This part is the toothed ring of a 45-tooth sprocket for No. 60 roller chain, 1,000 a year. Take the back face on the wheel's axis as datum.

The chain has 19.05 mm pitch, 11.91 mm rollers and 12.57 mm between its inner plates; the tooth form follows ASME B29.1. The chain may arrive up to 2 mm off line, and the drive reverses.

The ring sits on an S355 steel hub. The hub's spigot is 95.08 mm in diameter and runs from the datum to a square-cornered shoulder at 11.96 mm. The shoulder is 104.6 mm across, and the hub carries on forwards from it. The spigot's back edge has a 5 mm, 45 degree bevel all round. Ring and hub must end up as one unit with a flat back, and the ring's faces must run true after joining.

One tooth may have to take the whole chain pull, 5.9 kN at the pitch circle, with a margin of 1.5 on yield. The chain is oiled and runs indoors.

One tooth under the full pull is the governing case. At 11.66 mm wide it bends to 6 × 5,917 × 3.5 / (11.66 × 8.8²) = 138 MPa, a margin of 2.6 in S355. That steel also welds to the hub without preheat; the price is a soft tooth that wears sooner than a hardened one.

The ring is laser-cut from plate and its bore turned to 95 mm, a 0.08 mm press on the spigot. A 0.6 mm chamfer clears the shoulder's corner. The bore stays straight at the back, since the hub's bevel already makes the weld groove.

Both faces are turned after welding, to take out any dish. In front the cut stops at a pad 113 mm across and 0.3 mm high, clear of the hub. Side bevels, 8 mm down and 2.4 mm across, thin the rim to 6.9 mm, so a link 2.8 mm off line still enters. The teeth are milled last, with both flanks alike for reversing.

The part in CadQuery (millimetres):

```python
"""Toothed plate."""

from math import acos, atan2, cos, degrees, radians, sin
import cadquery as cq

TEETH = 45
PITCH = 19.05
ROLLER_D = 11.91
TIP_D = 284
PLATE_T = 11.66  # standard tooth width
BEVEL_L = 8  # side bevel, down the tooth
BEVEL_T = 2.4  # side bevel, across the tooth, alike on the back
PAD_D = 113  # seat for the hub, left standing when the welded plate is faced
PAD_H = 0.3
PAD_Z = PLATE_T + PAD_H
TOOTH_ANGLE = 360 / TEETH
PITCH_R = PITCH / 2 / sin(radians(TOOTH_ANGLE / 2))
SEAT_R = (1.005 * ROLLER_D + 0.076) / 2
SEAT_SWEEP = 55 - 60 / TEETH
WORK_R = SEAT_R + 0.8 * ROLLER_D
WORK_SWEEP = 18 - 56 / TEETH
TOP_SPAN = 1.4 * ROLLER_D  # from the roller to the topping curve's centre, along the chord
CHAMFER = 0.6
SPIGOT_D = 95


def polar(radius, angle):
    return cq.Vector(radius * cos(radians(angle)), radius * sin(radians(angle)))


SEAT_END = 180 - SEAT_SWEEP
WORK_END = SEAT_END - WORK_SWEEP
SEAT_C = polar(PITCH_R, 0)
WORK_C = SEAT_C - polar(WORK_R - SEAT_R, SEAT_END)
TOP_C = SEAT_C + polar(TOP_SPAN, 90 + TOOTH_ANGLE / 2)
TOP_R = (TOP_C - WORK_C).dot(polar(1, WORK_END)) - WORK_R


def flank(offset=0):
    """The ends of a flank's curves from root to tip, at an offset from the metal."""
    tip_r, top_r, reach = TIP_D / 2 + offset, TOP_R + offset, TOP_C.Length
    tip_angle = atan2(TOP_C.y, TOP_C.x) - acos((tip_r**2 + reach**2 - top_r**2) / (2 * tip_r * reach))
    return (SEAT_C + polar(SEAT_R - offset, 180),
            SEAT_C + polar(SEAT_R - offset, SEAT_END),
            WORK_C + polar(WORK_R - offset, WORK_END),
            TOP_C - polar(top_r, WORK_END),
            polar(tip_r, degrees(tip_angle)))


def arc_middle(center, radius, start, end):
    return center + ((start + end) * 0.5 - center).normalized() * radius


root, seat_end, work_end, top_start, tip = flank()
gap = (
    cq.Workplane("XY")
    .moveTo(root.x, root.y)
    .threePointArc(arc_middle(SEAT_C, SEAT_R, root, seat_end), seat_end)
    .threePointArc(arc_middle(WORK_C, WORK_R, seat_end, work_end), work_end)
    .lineTo(top_start.x, top_start.y)
    .threePointArc(arc_middle(TOP_C, TOP_R, top_start, tip), tip)
    .lineTo(PITCH_R + PITCH, 0)
    .mirrorX()
    .extrude(PLATE_T)
    .val()
)

# ring with side bevels and pad
plate = (
    cq.Workplane("XZ")
    .polyline([
        (SPIGOT_D / 2, 0), (TIP_D / 2 - BEVEL_L, 0), (TIP_D / 2, BEVEL_T),
        (TIP_D / 2, PLATE_T - BEVEL_T), (TIP_D / 2 - BEVEL_L, PLATE_T),
        (PAD_D / 2, PLATE_T), (PAD_D / 2 - PAD_H, PAD_Z),
        (SPIGOT_D / 2 + CHAMFER, PAD_Z),  # clears the corner of the hub's shoulder
        (SPIGOT_D / 2, PAD_Z - CHAMFER),
    ])
    .close()
    .revolve(360, (0, 0, 0), (0, 1, 0))
)

# tooth gaps
gaps = (
    cq.Workplane("XY")
    .polarArray(0, 0, 360, TEETH)
    .eachpoint(lambda loc: gap.moved(loc))
)
result = plate.cut(gaps)
```
